Two parallel shafts in a lifting mechanism must turn together. Your part couples them.

Measured from the first pin's axis, the second pin is 360 mm away; both are 20 mm in diameter and parallel. Each sits in a fork with 22.4 mm between its cheeks. Dry wrapped bushes, 20 mm bore, 23 mm outside and 20 mm long, run on the pins and are to be pressed into your part. A plate passes 38 mm above the pins' line when the lift is down.

The force is a push of 13.4 kN along the line of the pins, at the hardest braking with a full load. The forks swing 22 degrees each way, and the part stays parallel to itself. The linkage is greaseless and indoors. One is needed per robot, 500 a year.

A plain flat bar answers this: S355, 20 mm thick and 40 mm wide, with round ends about each pin. The thickness equals the bushes' length, so they are carried over their whole width, and it leaves 1.2 mm on each side in the fork.

The push is 13.4 kN. Beside a bore the two walls together are 17 × 20 mm, which gives 39 MPa. Buckling is remote: across the 20 mm side Euler's load is over 400 kN (π² × 210,000 × 26,667 / 360²). The section yields sooner, at 276 kN (40 × 20 mm × 345 MPa), which is still 20 times the push. The 20 mm end radius also stays well under the plate above.

The outline is laser-cut. A laser's edge is too rough and tapered for a press fit, so the two seats are bored to 23 mm, 360 mm apart; that distance keeps the two shafts in step. Each bore has a 0.5 mm lead-in on the same face, and both bushes go in from there.

The model, in FreeCAD:

```python
"""Tie rod."""

import FreeCAD as App
import Part
from FreeCAD import Vector

LUG_Y = 180
TIE_L = 2 * LUG_Y
LINK_T = 20
EYE_R = 20
TIE_SEAT = 23                                                                    # H7, for a wrapped bush to ISO 3547


def bore(piece, at, diameter, top, lead=0.5):
    """The piece with a through bore with a lead-in at its top."""
    x, y = at
    hole = Part.makeCylinder(diameter / 2, top + 2, Vector(x, y, -1))
    cone = Part.makeCone(diameter / 2, diameter / 2 + lead, lead, Vector(x, y, top - lead))
    return piece.cut(hole).cut(cone)


length = TIE_L
seat = TIE_SEAT

outline = Part.Wire([
    Part.LineSegment(Vector(0, -EYE_R, 0), Vector(length, -EYE_R, 0)).toShape(),
    Part.Arc(Vector(length, -EYE_R, 0), Vector(length + EYE_R, 0, 0), Vector(length, EYE_R, 0)).toShape(),
    Part.LineSegment(Vector(length, EYE_R, 0), Vector(0, EYE_R, 0)).toShape(),
    Part.Arc(Vector(0, EYE_R, 0), Vector(-EYE_R, 0, 0), Vector(0, -EYE_R, 0)).toShape(),
])
bar = Part.Face(outline).extrude(Vector(0, 0, LINK_T))
for x in (0, length):
    bar = bore(bar, (x, 0), seat, LINK_T)

result = bar
Part.show(result)
```
